The first gear of a servo's reduction sits on the motor's plain 0.8 mm shaft, which ends 3.1 mm above the motor's front face. A 3.6 mm nose rises 0.7 mm from that face. The mating wheel has 51 teeth of module 0.18, 20 degrees pressure angle and a profile shift of -0.5. Its axis is 5.49 mm away, and its teeth lie 1.7 to 2.7 mm above the motor's face.

Stall torque is 1.0 mN m, in both directions, and the motor runs at up to 32,000 rpm. The maker moulds metal powder, and its die press fills no wall under 1.5 mm. We need 300,000 a year.

The centre distance leaves a pitch radius of 5.49 - 4.59 = 0.90 mm, which is ten teeth of module 0.18. So few teeth would be undercut, so I shift the profile out by 0.5; this also cancels the wheel's shift and keeps the centres standard. The addendum is cut to 0.9 module to leave a land on the tips.

Between bore and tooth root there is only 0.37 mm. The die press cannot fill that, so the pinion is injection moulded from steel powder and sintered.

The bore is then sized to 0.785 mm, 0.015 mm tight on the shaft, with a chamfer to start it. No key or glue is needed for 1 mN m. At 2.0 mm long, the pinion overlaps the wheel by 0.6 mm below and 0.4 mm above, so the press depth is not critical.

The model, in CadQuery:

```python
"""Motor pinion. z = 0 is its lower end, 1.1 mm above the motor's front face."""

from math import acos, cos, degrees, pi, radians, sin, tan
import cadquery as cq


class Teeth:
    def __init__(self, count, module, shift, addendum=1.0):
        self.count = count
        self.module = module
        self.shift = shift
        self.addendum = addendum

    @property
    def pitch_r(self):
        return self.count * self.module / 2


PRESSURE_ANGLE = 20
DEDENDUM, ROOT_ROUND, THINNING = 1.25, 0.5, 0.06  # in modules; thinning gives the teeth their backlash
PINION_ADDENDUM = 0.9  # shortened, which leaves a land on the tips
MOTOR_PINION = Teeth(10, 0.18, 0.5, PINION_ADDENDUM)
BORE_CHAMFER = 0.1
MOTOR_SHAFT_D = 0.8
PINION_FACE = 2.0
PINION_GRIP = 0.015
PINION_BORE = MOTOR_SHAFT_D - PINION_GRIP  # reamed, and pressed on the motor's shaft


def polar(r, angle):
    return r * cos(radians(angle)), r * sin(radians(angle))


def gear_outline(teeth):
    """Involute teeth with round roots, one of them on +x."""
    alpha, m = radians(PRESSURE_ANGLE), teeth.module
    base_r = teeth.pitch_r * cos(alpha)
    tip_r = teeth.pitch_r + m * (teeth.addendum + teeth.shift)
    root_r = teeth.pitch_r - m * (DEDENDUM - teeth.shift)
    thickness = m * (pi / 2 + 2 * teeth.shift * tan(alpha) - THINNING)
    foot_r = max(base_r, root_r + m * ROOT_ROUND)

    def half_angle(r):
        roll = acos(base_r / r)
        return degrees(thickness / (2 * teeth.pitch_r) + tan(alpha) - alpha - tan(roll) + roll)

    mid_r = foot_r + 0.45 * (tip_r - foot_r)
    foot, mid, tip = half_angle(foot_r), half_angle(mid_r), half_angle(tip_r)
    step = 360 / teeth.count
    outline = cq.Workplane("XY").moveTo(*polar(foot_r, -foot))
    for at in (step * i for i in range(teeth.count)):
        outline = (
            outline
            .threePointArc(polar(mid_r, at - mid), polar(tip_r, at - tip))
            .threePointArc(polar(tip_r, at), polar(tip_r, at + tip))
            .threePointArc(polar(mid_r, at + mid), polar(foot_r, at + foot))
            .threePointArc(polar(root_r, at + step / 2), polar(foot_r, at + step - foot))
        )
    return outline.close()


pinion = (
    gear_outline(MOTOR_PINION)
    .extrude(PINION_FACE)
    .faces(">Z")
    .workplane()
    .hole(PINION_BORE)
)

# The bore has its lead-in at z = 0.
pinion = (
    pinion.faces("<Z")
    .edges(cq.selectors.NearestToPointSelector((0, 0, 0)))
    .chamfer(BORE_CHAMFER)
)

result = pinion
```
